Please design the left side member of a steel-clad bus duct, 308 mm long. We need 2,000 a year.

Measure x outward from the duct's centreline, y from the near end and z up from the hanger face.

- Top and bottom panels: their flanges end at x 56. Rivets of 4 mm sit at y 30, 75, 140 and 201, and M5 studs at y 298, all at z 20 and 62. The top panel's upper face is at z 80.5; hold it down at y 108 to 137. The bottom panel's underside is at z 1.5.
- Joining ties, 65.2 high and centred at z 41, lie outside against this member at both ends. Their corners have an outside radius of 3.
- An M5 clinch nut (hole 6.4) goes at y 298, z 41.
- A 30 mm bolt washer passes through at y 258, z 38, and floats 0.3 each way.
- A tap-off box hooks into a 29 x 4 slot at x 64, y 108 to 137, and pulls with up to 200 N.
- Strut hangers clamp the underside. Stay within x 75 and z 85. Indoor use.

The rail has to be a side wall, a guide for the ties and a hanger foot at once, so I fold all three from one 1.5 mm galvanised sheet. At 616 m a year a roll-forming set would not pay; laser and brake do it.

The web stands at x 56 to 57.5. A hollow rolled edge, 8 high, runs along its top and bottom and reaches x 71 and 66. Between the edges lies a recess 66 high, which gives the 65.2 ties 0.4 above and below. Its corners have a radius of 3 to match theirs. The lower edge is flat underneath for the hanger.

The upper lip ends at x 57. Only beside the hook slot does an ear run in to x 52, over the top panel, to hold it down. The slot goes through the top layer of the rolled edge alone. The washer's hole is 30.6, for its float.

CAD program (FreeCAD, mm):

```python
"""Left rail. Here y = 0 lies 20 in from the near end and z = 0 lies 8 below the hanger face; the finished rail lies at negative x."""

import FreeCAD as App
import Part
from FreeCAD import Vector

SHEET = 1.5
BEND_R = 1.5
BEND_OUT = BEND_R + SHEET
LENGTH = 288  # to the far end
WIDTH = 142
HEIGHT = 82
FOOT_Z = 8  # the hanger face
TOP_Z = FOOT_Z + HEIGHT
WEB_X = 56  # inner face of the rails' webs
WEB_OUT = WEB_X + SHEET
RAIL_START = -20
CLINCH_HOLE = {3: 4.2, 4: 5.4, 5: 6.4}
BAR_Z = FOOT_Z + 38
JOINT_Y = 238
WASHER_D = 30
PACK_PLAY = 0.3  # of the bolt washer in its hole, each way
WASHER_HOLE = WASHER_D + 2 * PACK_PLAY
ROLL_H = 8  # the hollow edges
ROLL_R = ROLL_H / 2 - SHEET
ROLL_X = WIDTH / 2 - ROLL_H / 2
FOOT_ROLL_X, FOOT_LIP_X = 62, 52.5
RECESS_R = BEND_OUT  # the ties nest in these corners, and leave no way in for a 1 mm wire
LIP_X = 57
EAR_X, EAR_Y = 52, (88, 117)  # on the left lip; it traps the face panel
HOOK_SLOT_X = 64
HOOK_W = 4
RIVET_ZS = (FOOT_Z + 20, TOP_Z - 20)
TIE_RIVET_YS, RAIL_RIVET_YS = (10, 55), (120, 181)
RIVET_HOLE = 4.1
STUD_D = 5
STUD_HOLE = 5.5
STUD_Y = 278
STUDS = [(STUD_Y, z) for z in RIVET_ZS]
STOP_AT = (STUD_Y, sum(RIVET_ZS) / 2)
# start (x, z), then straight lengths and bends (angle, inner radius)
RAIL = ((FOOT_LIP_X, FOOT_Z + SHEET / 2), [
    FOOT_ROLL_X - FOOT_LIP_X, (180, ROLL_R), FOOT_ROLL_X - WEB_OUT - RECESS_R, (-90, RECESS_R),
    HEIGHT - 2 * (ROLL_H + RECESS_R), (-90, RECESS_R), ROLL_X - WEB_OUT - RECESS_R, (180, ROLL_R), ROLL_X - LIP_X])
FACE_Z = TOP_Z - SHEET  # top of the face panel


def turned(vector, angle):
    """The vector turned from x toward z."""
    return App.Rotation(Vector(0, -1, 0), angle).multVec(vector)


def sheet_section(y, sheet):
    """The section of a folded sheet."""
    start, folds = sheet
    here, way = Vector(start[0], y, start[1]), Vector(1, 0, 0)
    left, sides = turned(way, 90), (SHEET / 2, -SHEET / 2)
    near_end = Part.makeLine(*[here + left * side for side in sides])
    left_edges, right_edges = [], []
    for fold in folds:
        if isinstance(fold, tuple):
            angle, radius = fold
            centre = here + left * ((radius + SHEET / 2) * (1 if angle > 0 else -1))
            for side, edges in zip(sides, (left_edges, right_edges)):
                spoke = here + left * side - centre
                edges.append(Part.Arc(*[centre + turned(spoke, angle * part) for part in (0, 0.5, 1)]).toShape())
            here, way, left = centre + turned(here - centre, angle), turned(way, angle), turned(left, angle)
        else:
            for side, edges in zip(sides, (left_edges, right_edges)):
                edges.append(Part.makeLine(here + left * side, here + left * side + way * fold))
            here = here + way * fold
    far_end = Part.makeLine(*[here + left * side for side in sides])
    return Part.Face(Part.Wire([near_end] + right_edges + [far_end] + left_edges[::-1]))


def lip_patch(xs, ys):
    """A rectangle of the top lip's sheet."""
    return Part.makeBox(xs[1] - xs[0], ys[1] - ys[0], SHEET, Vector(xs[0], ys[0], FACE_Z))


def web_holes(places, diameter):
    return [Part.makeCylinder(diameter / 2, SHEET, Vector(WEB_X, y, z), Vector(1, 0, 0)) for y, z in places]


def about(middle, size):
    return middle - size / 2, middle + size / 2


def rivet_places(ys):
    return [(y, z) for y in ys for z in RIVET_ZS]


def rail_blank():
    """The section and holes that both rails have, as on the right."""
    rail = sheet_section(RAIL_START, RAIL).extrude(Vector(0, LENGTH - RAIL_START, 0))
    holes = web_holes(rivet_places(TIE_RIVET_YS + RAIL_RIVET_YS), RIVET_HOLE)
    holes += web_holes(STUDS, STUD_HOLE)
    holes += web_holes([STOP_AT], CLINCH_HOLE[STUD_D])
    return rail.cut(holes)


rail = rail_blank()
rail = rail.fuse(lip_patch((EAR_X, LIP_X), EAR_Y)).removeSplitter()
rail = rail.cut(lip_patch(about(HOOK_SLOT_X, HOOK_W), EAR_Y))
rail = rail.cut(web_holes([(JOINT_Y, BAR_Z)], WASHER_HOLE))

result = rail.mirror(Vector(0, 0, 0), Vector(1, 0, 0))
Part.show(result)
```
